At each upper rear corner of a wall-hung cabinet, a rail 15 mm thick and 100 high meets a side panel at 90°, both of board. This part stiffens the corner and takes the wall screw's clamping force. Two are used per cabinet, so 20,000 a year.

Measure from the inside corner line and the rail's mid-height. A 6.3 mm screw with a washer 22 mm across goes through part and rail into the wall, 38 mm from the corner. It must be free to sit 6 mm higher or lower, and a 10 mm drill passes through on site. The cabinet's tipping pulls up to 960 N on it. A hanger lies directly below the rail and the basin directly above. The boards take short 3.5 mm screws, and the air is damp.

Mild steel, 3 mm thick, stamped and bent in a progressive die, then tumbled and zinc plated against the damp. Both legs are 70 mm long and 50 high, which stays inside the rail's height, away from hanger and basin.

The legs carry the same holes, so one part serves the left and the right corner; the slot in the leg on the side panel is simply not used there. The slot is upright, 20 × 12 mm: the screw gets ±6.8 mm in height, the drill passes, and the 22 mm washer still bears on both sides.

Four 4.5 mm holes in each leg stand 20 mm either side of the slot's centre line, 14 mm above and below the middle, clear of the washer wherever the screw sits. If the bracket takes the whole pull, each screw in the side panel sees 960 / 4 = 240 N of shear. The bend has an inner radius of 3 mm, one thickness, so the steel doesn't crack.

The part in OpenSCAD (millimetres):

```openscad
// Corner bracket. Both legs are alike, so it serves either corner; the origin is in the corner at mid-height, and the height runs along x.

$fn = 96;

SCREW_HOLE = 4.5;
BRACKET_LEG = 70;
BRACKET_HEIGHT = 50;
BRACKET_SHEET = 3;
BRACKET_HOLES = [for (along = [18, 58], up = [-14, 14]) [along, up]];
BRACKET_SLOT_AT = 38;
BRACKET_SLOT = [20, 12];  // upright, so that the wall screw can sit 6 higher or lower; the wall drill passes through
SHEET_CORNER = 2;

eps = 0.01;

// quarter bend around the common centre of its inner and outer radius
function bend(r) = [
    for (i = [0 : $fn / 4])
        let (a = 180 + i * 360 / $fn)
        [2 * BRACKET_SHEET + r * cos(a), 2 * BRACKET_SHEET + r * sin(a)]
];

inner_bend = bend(BRACKET_SHEET);

section = concat(
    bend(2 * BRACKET_SHEET),
    [[BRACKET_LEG, 0], [BRACKET_LEG, BRACKET_SHEET]],
    [for (i = [len(inner_bend) - 1 : -1 : 0]) inner_bend[i]],
    [[BRACKET_SHEET, BRACKET_LEG], [0, BRACKET_LEG]]
);

module slot(size) {
    hull()
        for (side = [-1, 1])
            translate([side * (size[0] - size[1]) / 2, 0])
                circle(d = size[1]);
}

module openings() {
    for (hole = BRACKET_HOLES)
        translate([hole[1], hole[0]])
            circle(d = SCREW_HOLE);
    translate([0, BRACKET_SLOT_AT])
        slot(BRACKET_SLOT);
}

// face of one leg, seen square on; it runs past the bend so that only the free end is rounded
module leg_face() {
    overrun = 2 * SHEET_CORNER;
    difference() {
        offset(r = SHEET_CORNER)
            offset(delta = -SHEET_CORNER)
                translate([-BRACKET_HEIGHT / 2, -overrun])
                    square([BRACKET_HEIGHT, BRACKET_LEG + overrun]);
        openings();
    }
}

module leg_prism() {
    translate([0, 0, -eps])
        linear_extrude(BRACKET_LEG + 2 * eps)
            leg_face();
}

module bracket() {
    intersection() {
        rotate([90, 0, 90])
            linear_extrude(BRACKET_HEIGHT + 2 * eps, center = true)
                polygon(section);
        leg_prism();
        // the other leg, with y and z swapped
        mirror([0, 1, -1])
            leg_prism();
    }
}

bracket();
```
